The lift column of a microplate store is only 20 mm thick from left to right and needs support against leaning that way, with a means of setting it upright at assembly. Taking the deck's top and the column's centreline as datum, the column's flat front face has M5 threads 30 and 180 mm up, and the deck has a 5.5 mm hole 45 mm to the left and 5 mm in front of that face. If the lift jams, it tips the column to either side with 157 N x 158 mm = 25 N m; a turning platter passes 67 mm to the left, a cable gland stands 24 mm in front of the face, a bracket begins 264 mm up, and 100 sets a year are built for indoor use.

The column's own footing is 20 mm wide, and this brace widens it to 65 mm. It is a 10 mm gusset, milled from aluminium 6061-T6 and anodised, 200 mm high. From a toe 20 mm high it slopes up to the column's own width at the top. The toe ends 12 mm short of the platter.

Two M5 screws, 150 mm apart, clamp it to the column's front. A jam loads each joint with 25,000 / 150 = 167 N. When the column tips to the right, the brace's foot screw holds the toe down, 55 mm from the right-hand corner: 25,000 / 55 = 455 N, even if the column's own screws gave no help.

That screw comes up through the deck into an M5 thread 12 mm deep, with 2.5 mm of metal on either side in the 10 mm thickness. The holes toward the column are 5.5 mm, so the column can be set upright first and the screws tightened afterwards.

The part in CadQuery (millimetres):

```python
"""Column brace, placed as in the machine: the deck's top is at z = 138, the column's centreline at x = 283 and its front face at y = 5."""

import cadquery as cq

PITCH = {2: 0.4, 2.5: 0.45, 3: 0.5, 4: 0.7, 5: 0.8, 6: 1, 8: 1.25, 10: 1.5, 12: 1.75, 16: 2}
CLEAR = {2: 2.4, 2.5: 2.9, 3: 3.4, 4: 4.5, 5: 5.5, 6: 6.6}
PAN_TOP = 126
CHASSIS_T = 12
DECK = PAN_TOP + CHASSIS_T
COLUMN = (283, 55)
COLUMN_SIZE = (20, 100, 627)
COLUMN_FACE = COLUMN[0] - COLUMN_SIZE[0] / 2
COLUMN_FRONT = COLUMN[1] - COLUMN_SIZE[1] / 2
BRACE, BRACE_SCREWS = (65, 10, 200), [(COLUMN[0], DECK + z) for z in (30, 180)]  # its screws are tightened with the column set upright
BRACE_FOOT = (COLUMN[0] - 45, COLUMN_FRONT - BRACE[1] / 2)


def tapped(body, plane, places, d, depth):
    body = body.copyWorkplane(plane).pushPoints(places).circle(d / 2).cutBlind(depth)
    core = round(d - PITCH[d], 2)
    return body.copyWorkplane(plane).pushPoints(places).circle(core / 2).cutBlind(depth + 2 * PITCH[d])


back = COLUMN_FACE + COLUMN_SIZE[0]
toe, top = back - BRACE[0], DECK + BRACE[2]
brace = (
    cq.Workplane("XZ", origin=(0, COLUMN_FRONT, 0))
    .polyline([(toe, DECK), (back, DECK), (back, top), (COLUMN_FACE, top), (toe, DECK + 20)])
    .close()
    .extrude(BRACE[1])
    .edges("|Y")
    .fillet(2)
)
brace = (
    brace.copyWorkplane(cq.Workplane("XZ", origin=(0, COLUMN_FRONT - BRACE[1], 0)))
    .pushPoints(BRACE_SCREWS)
    .hole(CLEAR[5])
)
brace = tapped(brace, cq.Workplane("XY", origin=(0, 0, DECK)), [BRACE_FOOT], 5, 12)

result = brace
```
